We need the piece that joins a caster to the corner of a show trolley. The trolley is welded from 50 mm square steel tube with a 1.2 mm wall and outer edges of 2.4 mm radius, mitred at the corners, and one caster stands centrally under each corner. The caster has an M10 stem, 11 mm long, above a swivel 50 mm across that must seat flat. The stem must not press on the tube. Count on 1 kN at one corner when the floor is uneven, and on knocks from door sills. The trolley is rolled about indoors and in parks. A worn caster has to come out with a spanner, and nobody can reach inside the closed tube. Four go on each trolley, 240 a year.

The tube can't hold the stem itself: its 1.2 mm wall is less than one turn of M10 thread, and a nut inside couldn't be reached. So a thick pad is welded under the corner and carries the thread.

It is 12 mm thick, which takes the whole 11 mm stem, about seven turns, and keeps its end 1 mm short of the tube. At 48 mm square it stays 1 mm inside the corner's two outer sides. The tube's edge already rounds off there, so the weld fills the narrow groove between tube and pad. On the two inner sides the tubes run on flat, and take a plain fillet weld. The corners have a 3 mm radius.

Mild steel is enough, since the load presses the pad straight against the tube, and it welds easily. The blank is cut by laser. The hole is tapped right through before welding, because the tube then closes its far end: even a bottoming tap would leave the last 2 to 3 mm short of full thread, and the 11 mm stem would jam before the swivel seats. A scrap M10 screw, no more than 11 mm deep in the hole, keeps spatter off the thread during welding.

The part in build123d (millimetres):

```python
"""Caster pad."""

import math
from functools import cache
from build123d import *

CASTER_PAD = 48
CASTER_PAD_T = 12
CASTER_STEM = 10


def peg(a, b, d):
    a, b = Vector(a), Vector(b)
    return Solid.make_cylinder(d / 2, (b - a).length, Plane(a, z_dir=b - a))


def bent(points, radii, closed=False):
    """A path through the corners, each rounded by its radius."""
    points = [Vector(p) for p in points]
    corners = range(len(points)) if closed else range(1, len(points) - 1)
    radii = [radii] * len(corners) if isinstance(radii, (int, float)) else radii
    turns = []
    for k, r in zip(corners, radii):
        p = points[k]
        a, b = (points[k - 1] - p).normalized(), (points[(k + 1) % len(points)] - p).normalized()
        half = math.radians(a.get_angle(b)) / 2
        turns.append((p + a * (r / math.tan(half)), p + (a + b).normalized() * (r / math.sin(half) - r), p + b * (r / math.tan(half))))
    edges, here = [], turns[-1][2] if closed else points[0]
    for start, middle, end in turns:
        edges += [Edge.make_line(here, start), Edge.make_three_point_arc(start, middle, end)]
        here = end
    return Wire(edges if closed else [*edges, Edge.make_line(here, points[-1])])


Z = Vector(0, 0, 1)


def plate(outline, thickness, holes=(), windows=(), cross=None):
    """Flat plate with round holes (x, y, diameter) and windows; cross: a set screw's hole, from the -x edge to the bore at the origin."""
    with BuildPart() as part:
        with BuildSketch():
            add(outline)
            for x, y, d in holes:
                with Locations((x, y)):
                    Circle(d / 2, mode=Mode.SUBTRACT)
            for window in windows:
                add(window, mode=Mode.SUBTRACT)
        extrude(amount=thickness, dir=Z)
        if cross:
            add(peg((-100, 0, thickness / 2), (0, 0, thickness / 2), cross), mode=Mode.SUBTRACT)
    return part.part


def rounded(points, r=8):
    face = Face(bent(points, r, closed=True))
    return face if face.normal_at().Z > 0 else -face


def rectangle(x0, x1, y0, y1, r=5):
    return rounded([(x0, y0), (x1, y0), (x1, y1), (x0, y1)], r)


@cache
def make_caster_pad():
    return plate(rectangle(-CASTER_PAD / 2, CASTER_PAD / 2, -CASTER_PAD / 2, CASTER_PAD / 2, 3), CASTER_PAD_T, [(0, 0, CASTER_STEM)])


result = make_caster_pad()
```
